At the end of its outward stroke, a small air cylinder's piston must be stopped inside the barrel without metal striking metal. This part does that, and travels with the rod.

- Seat: a groove in the rod, 2.6 mm diameter and 1.6 mm wide, directly in front of the piston's face. The part is pushed on over a 2.96 mm shank.
- It strikes the flat floor of the barrel, which is 5.8 mm in diameter with a 3.6 mm hole in the middle.
- Energy 0.01 J with 20 N of air thrust behind it, or 0.008 J with 7 N of load weight added to that thrust.
- For the return stroke, air has to reach the piston past and beneath the part.
- Lithium grease, 0 to 50 °C.
- 5,000 a year.

The part has to stretch over the shank and absorb a blow on every stroke, which suits urethane, moulded as a plain ring with a flat parting face.

Its 2.4 mm bore grips the 2.6 mm groove. At 1.5 mm thick it fits the 1.6 mm width. The outside is 5.2 mm, which leaves 0.3 mm all round for air.

The bearing area on the floor, less the hole and the vent, is 9.8 mm². With E taken as 25 MPa the stiffness is 25 × 9.8 / 1.5 = 163 N/mm. With room to bulge, the stop would take about 0.5 mm and peak near 85 N, leaving 1 mm of urethane between the metal faces. But urethane keeps its volume: about a third of a millimetre in, the ring has swollen to the barrel's wall, and from there it is stiffer. So the stop will be shorter and the peak higher than 85 N. This is an estimate to be tested.

A slot 0.8 wide and 0.2 deep across the striking face lets air in beneath the ring, so it doesn't stick to the floor.

The part in OpenSCAD (millimetres):

```openscad
// Front bumper.

$fn = 96;

bumper_d = 5.2;  // stretched into the rod's groove
bumper_bore = 2.4;
bumper_t = 1.5;
vent_w = 0.8;  // air gets under the ring at the end of the stroke
vent_depth = 0.2;
eps = 0.01;

module bumper() {
    difference() {
        linear_extrude(bumper_t)
            difference() {
                circle(d = bumper_d);
                circle(d = bumper_bore);
            }
        translate([-vent_w / 2, -bumper_d, -eps])
            cube([vent_w, 2 * bumper_d, vent_depth + eps]);
    }
}

rotate([90, 0, 90])
    bumper();
```
